Two of these cross the centre frame of a firefighting drone, each above a 25 kg canister, and we build 100 drones a year, so 200 are needed. The beam stands between two flat decks 66 mm apart. Measured from its middle, both decks have 5.5 mm holes on its centreline at 20 and 212 mm each side; the canister's release hangs from the lower pair at 20 mm. A leg bearer closes each end at 223 mm, held by two M5 screws 9 mm above and below mid-height. In the hardest landing 1,550 N pushes up through each bearer, 228 mm from the middle, while the weight bears down near the middle. Cable bundles must cross through it between 158 and 190 mm each side. It works outdoors, and every gram counts.

The load is simple bending between two flat faces, so I mill the beam from 10 mm flat bar in 6061-T6, 446 by 66 mm. Both long edges are faced, because they set the deck spacing, and tapped M5 by 12 deep at the four deck positions. The ends take two M5 threads each.

Six windows, 48 mm wide and 50 mm high, and a central slot lighten it, and the outer windows pass the cables. They leave chords 8 mm high. At the innermost window the landing moment is 1,550 N × 166 mm = 257 N m, which puts 55 MPa in the chords. Shear bends each chord locally with 775 N × 24 mm, another 174 MPa. The sum, 230 MPa, is just under the alloy's guaranteed yield of 240 MPa before the decks help, so I go no thinner. The windows have 8 mm corner radii.

The posts between the windows set the windows' width. Each passes 1,550 N of shear from chord to chord, and is bent hardest 18 mm from mid-height, where the radii begin to widen it: 1,550 N × 18 mm = 28 N m. Windows 50 mm wide would leave posts of 8 mm, 8.1 mm at that place, with 254 MPa in them, over the guaranteed 240 MPa. At 48 mm the posts are 10 mm wide and bear 163 MPa, for 16 g more a beam. The outer windows reach from 154 to 202 mm, so the cables pass.

CAD program (build123d, mm):

```python
"""Payload beam."""

import math
from functools import cache
from build123d import *

DECK_GAP = 66
BEAM_L, BEAM_T = 446, 10
BEAM_END_X, BEAM_MID_X, BEAM_TIE_Z = 212, 20, 9
BEAM_WINDOWS, BEAM_WINDOW = (62, 120, 178), (48, 50, 8)  # the 10 mm posts between them pass the shear from chord to chord
PITCH = {2.5: 0.45, 3: 0.5, 4: 0.7, 5: 0.8, 6: 1.0, 8: 1.25}
SIDES = (1, -1)


def tan(degrees):
    return math.tan(math.radians(degrees))


def facing(point, way, across=None):
    """A place whose z axis points that way."""
    return Location(Plane(origin=point, z_dir=way, x_dir=across))


def outline(plane, *corners):
    """A face through corners (u, v) or (u, v, radius)."""
    face = Face(Wire.make_polygon([c[:2] for c in corners]))
    for u, v, radius in (c for c in corners if len(c) == 3):
        face = face.fillet_2d(radius, [face.vertices().sort_by_distance((u, v, 0))[0]])
    return plane * (face if face.normal_at().Z > 0 else -face)


def four(x, y):
    return [(a * x, b * y) for a in SIDES for b in SIDES]


def turned(*corners):
    """A solid of revolution about z through corners (r, z)."""
    return Solid.revolve(outline(Plane.XZ, *corners), 360, Axis.Z)


@cache
def tapped(d, depth):
    """A blind tapped hole below z = 0, with the tap drill's run-on and point."""
    core, low = (d - PITCH[d]) / 2, -depth - 2 * PITCH[d]
    return turned((0, 0), (d / 2, 0), (d / 2, -depth), (core, -depth), (core, low), (0, low - core * tan(20)))


with BuildPart() as beam:
    with BuildSketch(Plane.XZ):
        Rectangle(BEAM_L, DECK_GAP)
        with Locations(*[(s * x, 0) for x in BEAM_WINDOWS for s in SIDES]):
            RectangleRounded(*BEAM_WINDOW, mode=Mode.SUBTRACT)
        SlotOverall(BEAM_WINDOW[1], 24, rotation=90, mode=Mode.SUBTRACT)
    extrude(amount=BEAM_T / 2, both=True)
    with Locations(*[facing((x, 0, z), (0, 0, z)) for at in (BEAM_END_X, BEAM_MID_X) for x, z in four(at, DECK_GAP / 2)]):
        add(tapped(5, 12), mode=Mode.SUBTRACT)
    with Locations(*[facing((x, 0, z), (x, 0, 0)) for x, z in four(BEAM_L / 2, BEAM_TIE_Z)]):
        add(tapped(5, 12), mode=Mode.SUBTRACT)

result = beam.part
```
